- One of two bands that hold a plastic fuel tank down on a deck in an unmanned aircraft.
- Tank: 330 mm wide at mid-height, 136 mm high, with its sides drafted 2° and its top edges rounded to 28 mm.
- A tank fitting in a 24 mm port rises through the middle of the band. Its rubber grommet is 24.6 mm across where it passes the band. The fitting's head is at least 40 mm across and sits above the band, so grommet and fitting go in after the band and come out before it.
- The deck is 4 mm aluminium with M4 threads at 187 mm either side of the centre line, in pairs 28 mm apart.
- Tank and fuel weigh 20 kg. At 2 g upward, the band nearer the tank's middle takes 91 % of the load.
- The tank can be taken out for service.
- 40 a year.

The more loaded band takes 0.91 × 20 × 9.81 × 2 = 357 N, so each leg pulls 178 N. In the foot, the edges of the screw heads sit 16 mm outside the leg. At 50 mm wide and 1.5 mm thick, the bending stress is 178 × 16 / 18.75 = 152 MPa. 5052-H32 yields near 190 and folds well to a 2 mm inside radius.

The top sets the upper corners. The tank's edge is rounded, so its flat top ends 31 mm inside the leg, and with 2 mm corners the leg's pull would bend the band over that line: 178 × 31 / 18.75 = 294 MPa, some 100 above yield. So the two upper corners have a 30 mm inside radius: the band wraps the tank's edge, and the pull runs along it. What bending is left comes from closing the 30 mm corner onto the 28 mm edge: 0.75 × 70,000 × (1 / 28.75 − 1 / 30.75) = 119 MPa, less than in the foot.

The shape is a hat section, laser cut flat and bent four times: to 2 mm inside at the feet, and round a former to 30 mm at the top. Inside it is 332 mm wide, which leaves 1 mm each side at the tank's widest line. It is 136 mm high, so it lies on the tank's top. The feet reach out to 200 mm and have two 4.5 mm holes each.

A 25 mm hole in the middle lets the fitting's grommet through. That leaves 25 mm of band width there, ample for a light pull. With 2 mm upper corners the top would be bent there too.

The part in build123d (millimetres):

```python
"""Tank strap."""

import math
from build123d import *

PORT_D = 24
TANK = (330, 600, 136)
STRAP_W = 50
STRAP_T = 1.5
STRAP_BEND = 2
STRAP_CORNER = 30  # inside the upper corners, which wrap the tank's 28 mm edge
STRAP_FOOT = 200
STRAP_SCREW_X = 187
STRAP_X, STRAP_HOLES = TANK[0] / 2 + 1, [(x, y) for x in (-STRAP_SCREW_X, STRAP_SCREW_X) for y in (-14, 14)]

wall, top = STRAP_X, TANK[2]
corners = [(-STRAP_FOOT, 0), (-wall - STRAP_T, 0), (-wall - STRAP_T, top / 2), (-wall - STRAP_T, top),
           (wall + STRAP_T, top), (wall + STRAP_T, top / 2), (wall + STRAP_T, 0), (STRAP_FOOT, 0)]
middle = [(x - math.copysign(STRAP_T / 2, x) * (abs(x) < STRAP_FOOT), z + STRAP_T / 2) for x, z in corners]  # of the sheet
with BuildPart() as strap:
    with BuildSketch(Plane.XZ):
        for points, bend in ((middle[:3], STRAP_BEND), (middle[2:6], STRAP_CORNER), (middle[5:], STRAP_BEND)):  # foot, top, foot
            with BuildLine():
                FilletPolyline(*points, radius=bend + STRAP_T / 2)
                offset(amount=STRAP_T / 2, kind=Kind.INTERSECTION)
            make_face()
        Rectangle(2 * STRAP_FOOT, 400, mode=Mode.INTERSECT)
    extrude(amount=STRAP_W / 2, both=True)
    with Locations(*STRAP_HOLES):
        Cylinder(2.25, 10, mode=Mode.SUBTRACT)
    with Locations((0, 0, top)):
        Cylinder(PORT_D / 2 + 0.5, 10, mode=Mode.SUBTRACT)

result = strap.part
```
